This part holds up the body of a leaning museum model. It stands upright on a 6 mm steel foot plate, which is the datum. At its top it meets an 8 mm steel head plate, tilted 40 degrees from level. The head plate's underside crosses the upright axis 325 mm above the foot plate.

A 40 mm round spigot sticks 4 mm out of the head plate's underside, centred 6 mm up the slope from the axis, and must have room. Four M8 screws enter the head plate from below on a 110 mm square round the spigot, and a driver must reach them. The foot plate has a 20 mm vent hole on the axis.

The model hangs forward and puts about 90 N m on the post in the plane of the tilt, plus some 400 N of weight. It stands indoors in full view. We build one a year.

Bending in one plane suggests a rectangular tube with its long side in that plane. I take 60 x 100 x 2.5 mm in mild steel, which welds to both plates. Its section modulus, with the rounded corners, is 20,600 mm³, so 90 N m gives about 4 MPa.

Strength would allow a slimmer tube, but the inside must clear the 40 mm spigot, and 55 x 95 mm does. The tube passes between the screws: they sit 55 mm to each side of the axis and its faces are at 30 mm, which leaves 18 mm beside a 13 mm screw head.

The top is one saw cut at 40 degrees, so the head plate lies on the whole rim and its tilt comes from the cut. The length on the axis is 325 mm. There are no holes to drill, as the foot plate vents the tube.

CAD program (CadQuery, mm):

```python
"""Post."""

import math
import cadquery as cq


def sin(a):
    return math.sin(math.radians(a))


def cos(a):
    return math.cos(math.radians(a))


TILT = 40
CRAFT_HEIGHT = 365
FOOT_H = 31
POST_W, POST_D, POST_R = 60, 100, 5
POST_WALL = 2.5
HEAD_T = 8
SKIN = 1.2
POST_L = CRAFT_HEIGHT - FOOT_H - (HEAD_T - SKIN) / cos(TILT)

bore = (
    cq.Workplane("XY")
    .rect(POST_W - 2 * POST_WALL, POST_D - 2 * POST_WALL)
    .extrude(POST_L + POST_D)
    .edges("|Z")
    .fillet(POST_R - POST_WALL)
)

above = (
    cq.Workplane(cq.Plane(origin=(0, 0, POST_L), xDir=(1, 0, 0), normal=(0, -sin(TILT), cos(TILT))))
    .rect(3 * POST_D, 3 * POST_D)
    .extrude(2 * POST_D)
)

post = (
    cq.Workplane("XY")
    .rect(POST_W, POST_D)
    .extrude(POST_L + POST_D)
    .edges("|Z")
    .fillet(POST_R)
    .cut(bore)
    .cut(above)
)

result = post
```
